In the swing gearbox a 20 mm worm shaft leaves the main housing and enters a spur-gear housing bolted to its flange. We need the part between the two. It holds a 20 × 35 × 7 lip seal, backs up the worm's ball bearing and centres the second housing.

Datum is the main housing's flange face. Going in, the bore is 50 mm for 23 mm, then 47 mm. The bearing (20 × 47 × 14) has its outer ring's end face 24 mm in; the ring that turns is about 29 mm across. Going out, the second housing has a recess 62 mm wide and 5 mm deep, which opens into a gear room 58 mm wide, and the spur gear starts at 20 mm.

The worm pushes outward with up to 3,900 N. Grease must not creep past the outside either. 40 a year.

One turned piece of 6061 does all three jobs, so seal and recess share one axis, and its spigot in the 50 mm bore lines them up with the bearing. Its nose reaches exactly 24 mm in and bears on the outer ring only: 46 mm outside, 40 mm inside, well clear of the ring that turns. After the edge chamfers about 270 mm² touch, so 3,900 N gives 14 MPa.

The flange is 61.95 mm across and 5 mm thick. It fills the recess, centres the second housing and passes the thrust into it, through the 2 mm ledge round the gear room. After the edge chamfer about 275 mm² touch there, which is 14 MPa again.

The seal goes in from the nose side, into a 35 mm seat, and stops against a lip. The hole beyond is 24 mm, 2 mm clear of the shaft all round. The seat is 9 mm long for a 7 mm seal.

A groove in the 49.95 mm spigot, 47.6 mm across its floor, takes a 1.5 mm O-ring. It leaves the ring 1.2 mm to the 50 mm bore and so squeezes it by a fifth, which shuts the outer path.

The model, in CadQuery:

```python
"""Seal carrier."""

import cadquery as cq

LEAD_IN = 0.5  # chamfer on turned edges and on the mouths of seats
SLIP = 0.05  # comes off a spigot or shaft that slides into its bore
B6204 = (20, 47, 14)
SHIM = 0.5
WORM_SEAL = (20, 35, 7)
BARREL_X = (-60, 102)
CARRIER_RING = (47, 1.5)
RING_GROOVE = (0.8, 1.3)
CAP_SPIGOT = 6
CAP_FACE = BARREL_X[0] - SHIM
WORM_BEARINGS = (CAP_FACE + CAP_SPIGOT, 64)
CARRIER_D, CARRIER_T, CARRIER_NOSE = 62, 5, 50

# The groove squeezes the cord by a fifth.
deep, wide = (share * CARRIER_RING[1] for share in RING_GROOVE)

CARRIER_RING_Z = -5
SEAL_FLOOR = 1  # from the housing's flange

nose = WORM_BEARINGS[1] + B6204[2] - BARREL_X[1]
nose_r = (B6204[1] - 1) / 2
spigot_r = (CARRIER_NOSE - SLIP) / 2
groove_r = CARRIER_NOSE / 2 - deep
flange_r = (CARRIER_D - SLIP) / 2
relief_r = (B6204[1] - 7) / 2
relief_z = SEAL_FLOOR - WORM_SEAL[2] - 2
seal_r = WORM_SEAL[1] / 2
shaft_r = (WORM_SEAL[0] + 4) / 2

carrier = (
    cq.Workplane("XZ")
    # nose and spigot
    .moveTo(relief_r + LEAD_IN, nose)
    .lineTo(nose_r - LEAD_IN, nose)
    .line(LEAD_IN, LEAD_IN)
    .lineTo(nose_r, nose + 3)
    .lineTo(spigot_r - LEAD_IN, nose + 3)
    .line(LEAD_IN, LEAD_IN)
    # ring groove
    .lineTo(spigot_r, CARRIER_RING_Z - wide / 2)
    .lineTo(groove_r, CARRIER_RING_Z - wide / 2)
    .lineTo(groove_r, CARRIER_RING_Z + wide / 2)
    .lineTo(spigot_r, CARRIER_RING_Z + wide / 2)
    .lineTo(spigot_r, 0)
    # flange
    .lineTo(flange_r - LEAD_IN, 0)
    .line(LEAD_IN, LEAD_IN)
    .lineTo(flange_r, CARRIER_T - LEAD_IN)
    .line(-LEAD_IN, LEAD_IN)
    # shaft hole, seal seat and relief
    .lineTo(shaft_r + LEAD_IN, CARRIER_T)
    .line(-LEAD_IN, -LEAD_IN)
    .lineTo(shaft_r, SEAL_FLOOR + LEAD_IN)
    .line(LEAD_IN, -LEAD_IN)
    .lineTo(seal_r, SEAL_FLOOR)
    .lineTo(seal_r, relief_z + LEAD_IN)
    .line(LEAD_IN, -LEAD_IN)
    .lineTo(relief_r, relief_z)
    .lineTo(relief_r, nose + LEAD_IN)
    .close()
    .revolve(360, (0, 0, 0), (0, 1, 0))
)

result = carrier
```
